Each of the four motors on a small toy aircraft hangs upright from an arm, and this part is the leg beneath it. It also keeps the motor from dropping out. With the floor as zero, the 7 mm motor can ends at 9 mm. Its round holder, 9.5 mm across, reaches down to 14.5 mm and has a 10.5 mm bead with a square shoulder at 15.5 mm; the arm's underside is at 17 mm. On the arm's side the bead has a 6.4 mm gap, and within it the holder's wall has a slot about 3.4 mm wide for the motor's leads. Two 0.6 mm leads leave the motor's lower end and climb 4.3 mm from its axis, on the arm's side.

The leg carries 7.5 N when someone presses on the craft, but must give way at about 12 N to spare the arm. The motor runs warm and needs air. It comes off by hand for repairs. 400,000 a year.

A leg that carries 7.5 N and gives way near 12 N has to be soft, so it is injection moulded in TPE of about 80 Shore A. The folding load is an estimate to be tested.

The top is a skirt, 12 mm across, that stretches over the bead and catches on its square shoulder. Below it the bore is 6.75 mm and grips the 7 mm can. The can's end rests on small ledges at 9 mm, which keep it from sliding out.

Below the skirt the part is a stirrup only 5 mm wide. Both sides of the can stay bare to the air, and the open middle leaves room for the leads to bend. They climb in a 2.2 mm groove on the arm's side, behind about 1 mm of wall, so the floor can't scrape them. The sole is 1.2 mm thick with rounded edges.

The part in CadQuery (millimetres):

```python
"""Foot. A soft stirrup under a skirt that snaps over the cup's bead. It holds the motor in, shields the leads and leaves both sides of the can bare.
In a hard landing its legs, of 80 Shore A, fold at about 12 N, before an arm yields."""

import math
import cadquery as cq

DRAFT = 1
PLAY = 0.2
MOTOR_D = 7
MOTOR_L = 16
MOTOR_TOP = 25
MOTOR_Z = MOTOR_TOP - MOTOR_L
FOOT_GRIP = 0.25
FRAME_Z = 17
CUP_D = 9.5
CUP_Z = 14.5
BEAD, BEAD_TOP, BEAD_GAP = 0.5, 15.5, 6.4  # the foot snaps over a bead on the cup, which stops short of the arm
FOOT_D, FOOT_W, FOOT_FLOOR, FOOT_SEAT, FOOT_R, SKIRT_D, SKIRT_Z = 9.2, 5, 1.2, 5.6, 1, 12, 13.3
LEAD_RISE, LEAD_GROOVE = 4.3, 2.2  # the motor leads climb to the arm this far from the shaft


def slope(angle):
    return math.tan(math.radians(angle))


def drafted(x0, x1, width, z0, z1, radius=0):
    """An oblong at z0, drawn down to z1 and narrowing on its way."""
    sketch = cq.Sketch().rect(x1 - x0, width)
    if radius:
        sketch = sketch.vertices().fillet(radius).reset()
    return (
        cq.Workplane("XY", origin=((x0 + x1) / 2, 0, 0))
        .placeSketch(sketch)
        .extrude(z0 - z1, taper=DRAFT)
        .mirror("XY")
        .translate((0, 0, z0))
    )


def peg(d, z0, z1, draft=DRAFT):
    """A round of diameter d at z0 that narrows down to z1."""
    high = z0 - z1
    return cq.Solid.makeCone(d / 2, d / 2 - high * slope(draft), high, cq.Vector(0, 0, z0), cq.Vector(0, 0, -1))


def lead_in(d, z, size=0.3):
    """The chamfer at the mouth of a bore of diameter d that runs down from z."""
    return peg(d + 2 * size, z, z - size - 0.1, 45)


def bead(grow=0):
    """A ramp and a square shoulder round a cup's mouth; the gap under the arm keys the foot"""
    r = CUP_D / 2 + grow
    gap = cq.Workplane("XY", origin=(-CUP_D, 0, CUP_Z)).box(
        CUP_D, BEAD_GAP - 2 * grow, FRAME_Z - CUP_Z, centered=(False, True, False)
    )
    return (
        cq.Workplane("XZ")
        .polyline([(0, CUP_Z), (r - 0.05, CUP_Z), (r + BEAD - 0.01, BEAD_TOP - 0.3), (r + BEAD, BEAD_TOP + grow), (0, BEAD_TOP + grow)])
        .close()
        .revolve(360, (0, 0, 0), (0, 1, 0))
        .cut(gap)
    )


def stirrup(bottom):
    """The outside of a foot's leg."""
    return drafted(-LEAD_RISE - LEAD_GROOVE / 2 - 0.9, FOOT_D / 2, FOOT_W, FRAME_Z - PLAY, bottom, 1.2)


bore, top = MOTOR_D - FOOT_GRIP, FRAME_Z - PLAY

motor = cq.Workplane("XY", origin=(0, 0, MOTOR_Z)).circle(bore / 2).extrude(CUP_Z - MOTOR_Z)
seat = (
    drafted(-FOOT_SEAT / 2, FOOT_SEAT / 2, 2 * FOOT_W, MOTOR_Z, FOOT_FLOOR)
    .faces("<Z").edges().fillet(0.8)
    .union(cq.Workplane("XY", origin=(0, 0, MOTOR_Z)).rect(FOOT_SEAT, 2 * FOOT_W).extrude(SKIRT_Z - MOTOR_Z))
)
groove = (
    drafted(PLAY - LEAD_RISE - LEAD_GROOVE / 2, 0, LEAD_GROOVE, top, FOOT_FLOOR + 0.1, 0.8)
    .faces("<Z").edges().fillet(0.5)
)

result = (
    stirrup(0)
    .faces("<Z").edges().fillet(FOOT_R)
    .union(peg(SKIRT_D, top, CUP_Z))
    .union(peg(SKIRT_D - 2 * (top - CUP_Z) * slope(DRAFT), CUP_Z, SKIRT_Z, 45))
    .cut(peg(CUP_D + 0.1, top, CUP_Z))
    .cut(lead_in(CUP_D + 0.1, top, 0.2))
    .cut(bead(0.1))
    .cut(motor)
    .cut(lead_in(bore, CUP_Z))
    .cut(seat)
    .cut(groove)
)
```
